A coloured trim is to frame the touchscreen on a laboratory cabinet's white front panel and give the screen's sponge gasket a flat seat; 150 are needed a year, and they are wiped with mild detergent or dilute peroxide. From the screen's centre, the panel reaches 105 mm to the left and 99 mm to the right, a door's top edge lies 132 mm below, and the panel starts to bend away 65 mm above, falling 0.3 mm by 69 mm. The screen's body, 170 x 108 mm, passes through the trim, and its gasket covers 179 x 117 mm. Once clamped, the screen's rim stands 4 mm off the panel, and the gasket, 3 mm thick, is to be squeezed by a third between rim and trim.

The trim carries only the gasket's light pressure, so 2 mm blue acrylic on adhesive film is enough, and it leaves the gasket the 2 mm that squeezes it by a third. It is 196 mm square and leaves 5 mm to the door below.

Its opening is 171 x 109 mm, 0.5 mm clear of the screen's body all round. The gasket rests on a flat land round it.

A sunk border line, 2 mm wide and 0.8 mm deep, runs 4 mm inside the outer edge. It stays 2.5 mm or more outside the gasket, so it makes no leak path. Because this line needs a set depth, the piece is routed rather than laser-cut, with a 1.5 mm cutter that also suits the opening's 1.5 mm corners. Two slots, 5.5 and 2.5 mm high, lie below the screen with a 4 mm web between them.

The top edge runs 4 mm past the start of the panel's bend, and there the adhesive has to bridge up to 0.3 mm.

The part in build123d (millimetres):

```python
"""Bezel, seen from the front with y upward: the screen's centre is at x = 0, y = 459, and the glued back at z = 0."""

from build123d import *

TRIM = 2
SCREEN_S = 459
SCREEN_BODY = (170, 108)
BEZEL_HALF, BEZEL_S, BEZEL_SLOTS = 98, (332, 528), [(365, 124, 5.5), (357, 110, 2.5)]
CUT = Mode.SUBTRACT


def about(middle, size):
    return middle - size / 2, middle + size / 2


def grown(span, by):
    return span[0] - by, span[1] + by


def mid(span):
    return sum(span) / 2


def rect(u, v, r=0, mode=Mode.ADD):
    with Locations((mid(u), mid(v))):
        RectangleRounded(u[1] - u[0], v[1] - v[0], r, mode=mode) if r else Rectangle(u[1] - u[0], v[1] - v[0], mode=mode)


u = (-BEZEL_HALF, BEZEL_HALF)
with BuildPart() as p:
    with BuildSketch():
        rect(u, BEZEL_S, 3)
        rect(about(0, SCREEN_BODY[0] + 1), about(SCREEN_S, SCREEN_BODY[1] + 1), 1.5, CUT)
        for s, length, width in BEZEL_SLOTS:
            with Locations((0, s)):
                SlotOverall(length, width, mode=CUT)
    extrude(amount=TRIM)
    with BuildSketch(Plane.XY.offset(TRIM)):  # a sunk border
        rect(grown(u, -4), grown(BEZEL_S, -4), 5)
        rect(grown(u, -6), grown(BEZEL_S, -6), 3, CUT)
    extrude(amount=-0.8, mode=CUT)

result = p.part
```
